A servo rotor has surface magnets glued round a steel core. At each end a ring must cover the magnets' end faces and offer metal that can be cut away to balance the rotor.

- Shaft seat: 15.04 mm diameter, starting at the core's end face. The ring stays put without a key at 3,750 rpm.
- Magnets: 18.2 mm inside, 23.2 mm outside, neighbours of opposite polarity, ending flush with the core.
- The stator bore is 24.5 mm; nothing may touch it.
- Up to 5 mm of length is free beside the magnets.
- The ring must not lead flux from one pole to the next.
- Two per motor, 2,000 a year.

Steel would short-circuit the magnets, since the ring touches north and south poles side by side. Brass does not, it is heavy for its size, and it cuts cleanly on the balancing machine.

The outside is 23.2 mm, flush with the magnets, so it covers their end faces up to a 0.2 mm edge chamfer and keeps 0.65 mm to the stator. A 15 mm bore on the 15.04 mm seat gives a press fit that needs no key.

Three millimetres of length makes about 730 mm³, or 6 g, to cut into. The bore has 0.4 mm chamfers at both ends to start the press, so the ring goes on either way round and one part serves both ends. It is reamed and parted from bar, then faced on the other side.

The model, in CadQuery:

```python
"""Balance ring."""

import cadquery as cq

LEAD_IN = 0.4
CORE_D = 18.2
MAGNET_T = 2.5
MAGNET_D = CORE_D + 2 * MAGNET_T
RING_BORE = 15
RING_L = 3
RING_CHAMFER = 0.2


ring = (
    cq.Workplane("XY")
    .circle(MAGNET_D / 2)
    .circle(RING_BORE / 2)
    .extrude(RING_L)
    .edges(cq.selectors.RadiusNthSelector(-1))
    .chamfer(RING_CHAMFER)
    .edges(cq.selectors.RadiusNthSelector(0))
    .chamfer(LEAD_IN)
)

result = ring
```
